This is the visible front skin of a hollow closet door that carries a handle. It is glued over the door's frame and paper core in a press.

- The frame is 1,980 mm high. Its two upright stiles have rebates 3 mm deep to receive the skin, with 401.5 mm between the rebates' shoulders.
- The skin's front must lie level with the stiles' edges, and the press crew should not have to measure its position.
- Two M4 handle screws pass through it, 21 and 149 mm from the shoulder on the fold side and 971 mm above the door's lower end. The handle's feet, about 9 mm square, cover the holes.
- White, flat and wipeable in front; the back must take glue.
- Two doors per closet have it, so 40,000 a year.

MDF, 3 mm thick, fills the rebates' depth and gives a flat, grainless front. The skin is a plain rectangle, 401.1 x 1,980 mm, sawn from sheet, with no notches or shaped edges. It is glued bare and painted white once it is on the door, so the same piece fits left and right doors.

The width leaves 0.2 mm at each shoulder. It drops into the rebates without force, and they locate it sideways in the press. They are open at the top and bottom, so the skin and the frame are pushed against one stop at their lower ends.

The two handle holes are drilled in a jig at 5.5 mm. That is 1.5 mm over the screws, so neither the play in the rebates nor small errors in drilling the frame make the skin foul a screw. The handle's feet still cover the holes.

CAD program (FreeCAD, mm):

```python
"""Front skin of a door with a handle. x = 0 is the door's edge on the fold side, 5 mm outside the rebate's shoulder; y = 0 is the middle of its height, 990 mm above its lower end."""

import FreeCAD as App
import Part
from FreeCAD import Vector

SIDES = (-1, 1)
SEAM = 0.2
OPEN_W = 1670
LEAF_H = 1980
JAMB_GAP = 8
FOLD_GAP = 2
CENTRE_GAP = 4
SKIN_T = 3
EDGE_LIP = 5
HANDLE_X = 90
HANDLE_Z = -19
HANDLE_CENTRES = 128
SKIN_CLEAR = 5.5
LEAF_W = (OPEN_W - CENTRE_GAP) / 4 - (JAMB_GAP + FOLD_GAP) / 2
HANDLE_HOLES = [HANDLE_X + s * HANDLE_CENTRES / 2 for s in SIDES]
SKIN_HOLES = [(x, HANDLE_Z) for x in HANDLE_HOLES]

skin = Part.makeBox(
    LEAF_W - 2 * EDGE_LIP - 2 * SEAM,
    LEAF_H,
    SKIN_T,
    Vector(EDGE_LIP + SEAM, -LEAF_H / 2, -SKIN_T / 2),
)
holes = [Part.makeCylinder(SKIN_CLEAR / 2, SKIN_T + 2, Vector(x, y, -SKIN_T / 2 - 1)) for x, y in SKIN_HOLES]

result = skin.cut(holes)
Part.show(result)
```
